- Insulating carrier for the brushes of a 12 V motor, 8.5 A when stalled, with sparks close by.
- Datum: the rotor's axis and the card's rear face; angles from +X.
- Tube bore 28, narrowed to 27 by a shoulder from 2.4 to 3.2 below the datum. The commutator, 9.6 across its tangs, passes through the middle.
- Two brass brush cages lie along ±X. Each has two legs, 2 wide and 0.4 thick, at x 8.6, y ±1.58, folded outward under the card, 1.2 below the datum.
- M2 screws at radius 11, -45 and 135 degrees. Posts 5.15 across pass at radius 11.7, 45 and 225.
- Magnets start 3.2 below the datum. The gap between them spans 15 to 75 degrees; brushes must be timed to it.
- A grommet at 90 degrees reaches in to radius 13.2, 5.5 wide. Two 1.3 leads run in there, 1.7 above the datum; a 1.8 wide tie must hold them against a 30 N pull.
- 60,000 a year.

Sparks and a stalled motor's heat ask for a stiff, flame-retardant insulator, so the card is PBT-GF30 V0. Moulding puts all the slots and supports in at once.

It is a disc 1.2 thick and 27.6 across, with a 10.6 hole that clears the tangs by 0.5 all round. The leg slots are 1.0 wide, and their outer edges lie against the legs, so the cages can't shift sideways. Open slots, 5.3 wide, pass the posts, and a notch 6.4 wide clears the grommet.

Two lugs reach 3.5 forward into the gap between the magnets, each 0.3 from a magnet's edge. They fix the brushes' angle without a jig.

A small saddle, 1.05 high, supports the leads at their own height. A slot on each side lets the tie go round leads and saddle together, so a pull ends in the card and not in the solder.

The rim has a flat opposite the grommet for the gate, which keeps its stub off the tube.

The part in CadQuery (millimetres):

```python
"""Brush card. Carries both brush cages

z = 0 is the card's front face; the brief's datum, the rear face, is at z = 1.2.
CARD_Z and LEAD_Z are heights above the motor's mounting face.
"""

import cadquery as cq
from math import cos, radians, sin

INNER_DRAFT = 1.2
ROOT_R = 0.5
GAP = 0.05
LEAD_IN = 0.3
CLEAR = {2: 2.4, 2.5: 2.9, 3: 3.4, 4: 4.5}  # ISO 273 medium
LEAD_D = 1.3
LEAD_ANGLE = 90
LEAD_Z = 53.2
TIE_R = 11.7
TIE_ANGLE = 45
TIE_POST_D = 5
MAGNET_ARC = 120
CARD_D, CARD_T, CARD_Z, CARD_HOLE_D = 27.6, 1.2, 50.3, 10.6
CARD_SCREW = 2
CARD_SCREW_R = 11
CARD_SCREW_ANGLE = -45
CARD_NOTCH_W, CARD_NOTCH_R, CARD_PLAY, CARD_FLAT_R = 6.4, 12.4, 0.3, 13
LUG_R, LUG_T, LUG_W, LUG_H = 12.2, 1.8, 2.6, 3.5
BRUSH_W = 2.6
BRUSH_PLAY = 0.15
CAGE_T = 0.4
CAGE_LEG_X = 8.6
CAGE_LEG_W = 2
CAGE_SLOT_W = 1
STRAP_R = 10.4
STRAP_W = 1.8
STRAP_T = 0.8
STRAP_PLAY = 0.2


def polar(radius, angle):
    return radius * cos(radians(angle)), radius * sin(radians(angle))


CARD_TOP = CARD_Z + CARD_T
SADDLE_W, SADDLE_H = 2 * LEAD_D + 3 * GAP, LEAD_Z - LEAD_D / 2 - CARD_TOP
CAGE_INSIDE = BRUSH_W + BRUSH_PLAY
CARD_SCREWS = [polar(CARD_SCREW_R, CARD_SCREW_ANGLE + turn) for turn in (0, 180)]

notch = (
    cq.Workplane("XY")
    .box(4, CARD_NOTCH_W, 4 * CARD_T)
    .edges("|Z")
    .fillet(ROOT_R)
    .translate((CARD_NOTCH_R + 2, 0, 0))
    .rotate((0, 0, 0), (0, 0, 1), LEAD_ANGLE)
)

card = (
    cq.Workplane("XY")
    .circle(CARD_D / 2)
    .circle(CARD_HOLE_D / 2)
    .extrude(CARD_T)
    # a flat for the gate keeps its vestige off the tube's bore
    .moveTo(0, -CARD_FLAT_R - CARD_D / 2)
    .rect(CARD_D, CARD_D)
    .cutBlind(CARD_T)
    .pushPoints(CARD_SCREWS)
    .circle(CLEAR[CARD_SCREW] / 2)
    .cutBlind(CARD_T)
    .polarArray(TIE_R + 2, TIE_ANGLE, 360, 2)
    .slot2D(4 + TIE_POST_D + CARD_PLAY, TIE_POST_D + CARD_PLAY)
    .cutBlind(CARD_T)
    .cut(notch)
)

cage_slots = (
    cq.Workplane("XY")
    .rarray(2 * CAGE_LEG_X, CAGE_INSIDE + 2 * CAGE_T - CAGE_SLOT_W, 2, 2)
    .rect(CAGE_LEG_W + 0.1, CAGE_SLOT_W)
    .extrude(CARD_T)
)
strap_slots = (
    cq.Workplane("XY")
    .pushPoints([(side * (SADDLE_W + STRAP_T + STRAP_PLAY) / 2, STRAP_R) for side in (-1, 1)])
    .rect(STRAP_T + STRAP_PLAY, STRAP_W + STRAP_PLAY)
    .extrude(CARD_T)
)
card = card.cut(cage_slots).cut(strap_slots)

# the leads are tied down on this saddle
saddle = cq.Workplane("XY", origin=(0, STRAP_R, CARD_T)).box(
    SADDLE_W, STRAP_W + STRAP_PLAY, SADDLE_H, centered=(True, True, False)
)
card = card.union(saddle)

# two lugs reach between the magnets and time the brushes to them
lug = cq.Sketch().rect(LUG_T, LUG_W).vertices().fillet(ROOT_R).reset()
for side in (-1, 1):
    along = polar(1, TIE_ANGLE + side * (90 - MAGNET_ARC / 2))
    # this plane faces down, so its y runs clockwise round the card
    plane = cq.Plane(origin=(0, 0, 0), xDir=(*along, 0), normal=(0, 0, -1))
    place = cq.Location(cq.Vector(LUG_R, side * (CARD_PLAY + LUG_W / 2), 0))
    card = card.union(cq.Workplane(plane).placeSketch(lug.moved(place)).extrude(LUG_H, taper=INNER_DRAFT))

card = card.faces("<Z").edges().chamfer(LEAD_IN)

result = card
```
